At the rear of a robot joint's motor this part holds the rotor's rear bearing (17 x 5 mm) and two circuit boards, and centres the rear cover. Forward from the case's rear face, the case has a 50 mm bore and three M1.6 threads at 26.6 mm radius under seats 1.6 mm deep, at 90, 210 and 330 degrees (anticlockwise, seen from the front); the drive board (47 mm) rests at 0, the sensor board (33 mm, with a tab to 17.2 mm radius at 7 degrees) at 4.6 mm, a 24 mm magnet disc spins at 6 to 7.1 mm, and the bearing sits at 8.9 to 13.9 mm, inside magnets of 29 mm bore from 6.25 mm and a rotor rim of 26.4 mm bore from 9.7 mm. Motor pins come through to the drive board at 20.8 mm radius, at 110, 150 and 190 degrees, and two thinner ones at 19.8 and 21.8 mm radius, both at 260 degrees, from a terminal ring of 37.4 mm bore at 3.2 mm; the cover's recess is 49.5 mm and reaches back to -1.4 mm. Each board is held to this part by three M1.6 screws at the same angles as the case's threads, at 20.6 mm radius for the drive board and 15 mm for the sensor board. The bearing pushes rearward with 25 N, and 1,500 are wanted a year.

The rotor's air gap depends on the bearing being true to the case. So both pilots, 49.98 mm in the case and 49.48 mm in the cover, are turned in one chucking with the bearing seat. 6061-T6 is enough for 25 N; it is anodised.

The shape steps inward as it goes forward: a dish of 33.4 mm for the sensor board, a 25.6 mm chamber that clears the disc by 0.8 mm, and a bearing housing of 20.4 mm inside the rotor rim.

Three 6 mm spokes join the rim to the dish. The drive board lies on them, and the windows between let the motor pins through. The spokes' front faces stop 0.2 mm short of the terminal ring. A notch makes room for the sensor board's tab.

Each spoke ends in an ear 1.6 mm thick with a countersunk hole, and the shield's own lip, which centres the cover, is cut away beside it for the screwdriver.

The part in CadQuery (millimetres):

```python
"""End shield. Carries the rear rotor bearing and both boards, and centres the cover.

Heights (_Z) count forward from the rear cover's outer face, 6.5 mm behind the case's rear face.
The solid's own z = 0 is the rear edge of its lip, 1 mm behind the case's rear face; +Z points forward.
"""

import math
import cadquery as cq

CASE_Z = 6.5
LEAD_IN = 0.3
EDGE = 0.2
SLIP = 0.02  # comes off a pilot's diameter
BEARING_SLIP = 0.01
COVER_PILOT_D = 49.5
SUNK_SEATS = {1.6: (1.8, 3.6), 2: (2.4, 4.4)}  # ISO 15065: hole, and the cone's diameter at the face
STATOR_D = 50
STACK_Z = 12.75
END_TURN = 2.25
COIL_Z = STACK_Z - END_TURN
REAR_BEARING, REAR_BEARING_Z = (9, 17, 5), 15.4  # 689
HUB_SEAT_Z = REAR_BEARING_Z + REAR_BEARING[2]
SENSOR_T = 0.8
SENSOR_Z = 10.3
SENSOR_SCREW_R = 15
STACK_ANGLE = 7
NOTCH_R = 14.5
NOTCH_W = 12
NOTCH_CORNER_R = 1.1
SHIELD_Z, SHIELD_TOP_Z, SHIELD_LIP_D = 5.5, COIL_Z - 1, 47.9  # 1 mm clear of the windings
RIM_RELIEF_D = 49.7  # between the ears; the land ahead of them is the pilot
DISH_MOUTH_D, DISH_STEP_Z, DISH_D, DISH_OD, DISH_FLOOR_Z, DISH_TOP_Z = 36.8, 8, 33.4, 35.4, SENSOR_Z + SENSOR_T, 12.3
CHAMBER_D, CHAMBER_OD, CHAMBER_Z, SHIELD_HUB_D, SHIELD_BORE = 25.6, 28, 14.5, 20.4, 14.5
SPOKES, SPOKE_START, SPOKE_W, LIP_GAP = 3, 90, 6, 4
WINDOW_BORE, WINDOW_D, WINDOW_CORNER_R = 36.2, 47.2, 1.6
EAR_W = 5
EAR_R = 26.1
EAR_T = 1.6
EAR_ROOT_R = 1.1
EAR_SCREW_R, EAR_THREAD = 26.6, (1.6, 4)
DRIVE_SCREW_R = 20.6
BOARD_SCREW = 1.6
LEAD_R = 20.8


SHIELD = [
    (SHIELD_LIP_D, SHIELD_Z), (COVER_PILOT_D - SLIP, SHIELD_Z, EDGE), (COVER_PILOT_D - SLIP, CASE_Z), (RIM_RELIEF_D, CASE_Z),
    (RIM_RELIEF_D, CASE_Z + EAR_T), (STATOR_D - SLIP, CASE_Z + EAR_T), (STATOR_D - SLIP, SHIELD_TOP_Z, LEAD_IN), (DISH_OD, SHIELD_TOP_Z, -0.4),
    (DISH_OD, DISH_TOP_Z, LEAD_IN), (CHAMBER_OD, DISH_TOP_Z, -0.4), (CHAMBER_OD, REAR_BEARING_Z + 0.1, LEAD_IN), (SHIELD_HUB_D, REAR_BEARING_Z + 0.1, -0.4),
    (SHIELD_HUB_D, HUB_SEAT_Z, EDGE), (REAR_BEARING[1] + BEARING_SLIP, HUB_SEAT_Z, LEAD_IN), (REAR_BEARING[1] + BEARING_SLIP, REAR_BEARING_Z), (SHIELD_BORE, REAR_BEARING_Z),
    (SHIELD_BORE, CHAMBER_Z), (CHAMBER_D, CHAMBER_Z, -0.4), (CHAMBER_D, DISH_FLOOR_Z), (DISH_D, DISH_FLOOR_Z), (DISH_D, DISH_STEP_Z, LEAD_IN),
    (DISH_MOUTH_D, DISH_STEP_Z), (DISH_MOUTH_D, CASE_Z), (SHIELD_LIP_D, CASE_Z)]


def section(corners):
    """Half section of a turned piece, for the XZ plane."""
    origin = min(corner[1] for corner in corners)
    points = [(corner[0] / 2, corner[1] - origin) for corner in corners]
    sketch = cq.Sketch().polygon([*points, points[0]])
    for d, z, size in (corner for corner in corners if len(corner) == 3):
        sketch = sketch.reset().vertices(cq.selectors.NearestToPointSelector((d / 2, z - origin, 0)))
        sketch = sketch.chamfer(size) if size > 0 else sketch.fillet(-size)
    return sketch.reset()


def shield_windows(height):
    return (
        cq.Workplane()
        .circle(WINDOW_D / 2)
        .circle(WINDOW_BORE / 2)
        .extrude(height)
        .cut(
            cq.Workplane()
            .polarArray(WINDOW_D / 2, SPOKE_START, 360, SPOKES)
            .rect(WINDOW_D / 2, SPOKE_W)
            .extrude(height)
        )
        .edges("|Z")
        .filter(lambda e: abs(e.Center().y) > 1)
        .fillet(WINDOW_CORNER_R)
    )


def shield_notch(height):
    """Room for the encoder board's tab and the stacking connector; it opens into a window."""
    return (
        cq.Workplane()
        .moveTo((NOTCH_R + LEAD_R) / 2, 0)
        .rect(LEAD_R - NOTCH_R, NOTCH_W)
        .extrude(height)
        .edges("|Z")
        .fillet(NOTCH_CORNER_R)
        .rotate((0, 0, 0), (0, 0, 1), STACK_ANGLE)
    )


def ears(d, width, height):
    """The end shield's rim with its three ears."""
    return (
        cq.Workplane()
        .circle(d / 2)
        .extrude(height)
        .polarArray(EAR_R - 2, SPOKE_START, 360, SPOKES)
        .slot2D(4 + width, width)
        .extrude(height)
        .edges("|Z")
        .filter(lambda e: abs(math.hypot(e.Center().x, e.Center().y) - d / 2) < 1e-3 and abs(e.Center().y) > 1)
        .fillet(EAR_ROOT_R)
    )


face = CASE_Z - SHIELD_Z
rim = ears(RIM_RELIEF_D, EAR_W, EAR_T).cut(cq.Workplane().circle(WINDOW_D / 2).extrude(EAR_T))
# the lip is open beside each screw, for the driver
lip_gaps = (
    cq.Workplane()
    .polarArray(STATOR_D / 2, SPOKE_START, 360, SPOKES)
    .rect(LIP_GAP, LIP_GAP)
    .extrude(face)
)
shield = (
    cq.Workplane("XZ")
    .placeSketch(section(SHIELD))
    .revolve(360, (0, 0, 0), (0, 1, 0))
    .union(rim.translate((0, 0, face)))
    .cut(lip_gaps)
    .cut(shield_windows(SHIELD_TOP_Z - SHIELD_Z))
    .cut(shield_notch(DISH_TOP_Z - SHIELD_Z))
)

# the screws go in from the rear; angles run the other way on a plane that looks rearward
rear = cq.Workplane(cq.Plane(origin=(0, 0, face), xDir=(1, 0, 0), normal=(0, 0, -1)))
hole_d, cone_d = SUNK_SEATS[EAR_THREAD[0]]
shield = (
    shield.copyWorkplane(rear)
    .polarArray(EAR_SCREW_R, -SPOKE_START, 360, SPOKES)
    .cskHole(hole_d, cone_d, 90, depth=EAR_T)
)
for radius in (DRIVE_SCREW_R, SENSOR_SCREW_R):
    shield = shield.polarArray(radius, -SPOKE_START, 360, SPOKES).hole(BOARD_SCREW)

result = shield
```
